A humanoid's helmet has a pod over each ear, like a headset. In the outer face of each pod is a round recess, Ø50 and 3 mm deep, with a flat floor, and it needs a white insert that looks like an earphone. Nothing passes through it and no load acts on it beyond a finger's push. It should not stand more than 4 mm out of the pod. We need 40 a year, for left and right.

The recess gives the diameter, and the rest is a matter of looks. I make the disc Ø49.6, which leaves 0.2 mm all round for paint, and glue its flat back to the floor.

The rim is 2 mm thick, so it lies 1 mm below the pod's face and the recess frames it. Measured from the flat back, a raised ring, about Ø32, is 4 mm high, and a boss in the middle, about Ø14, is 5 mm high. The boss ends 2 mm outside the pod.

The disc is round, so left and right are the same piece. It could be turned, but it is printed in PA12 with the helmet's other white covers; the same surface under the same paint then gives the same white.

CAD program (OpenSCAD, mm):

```openscad
// Ear disc.

$fn = 96;

EAR_D = 50;

// The turned body through these corners (diameter, height).
module turn(steps) {
    rotate_extrude()
        polygon([for (s = steps) [s[0] / 2, s[1]]]);
}

turn([
    [0, 0], [EAR_D - 0.4, 0], [EAR_D - 0.4, 2],
    [34, 2], [32, 4], [26, 4], [25, 3],
    [16, 3], [14, 5], [0, 5]
]);
```
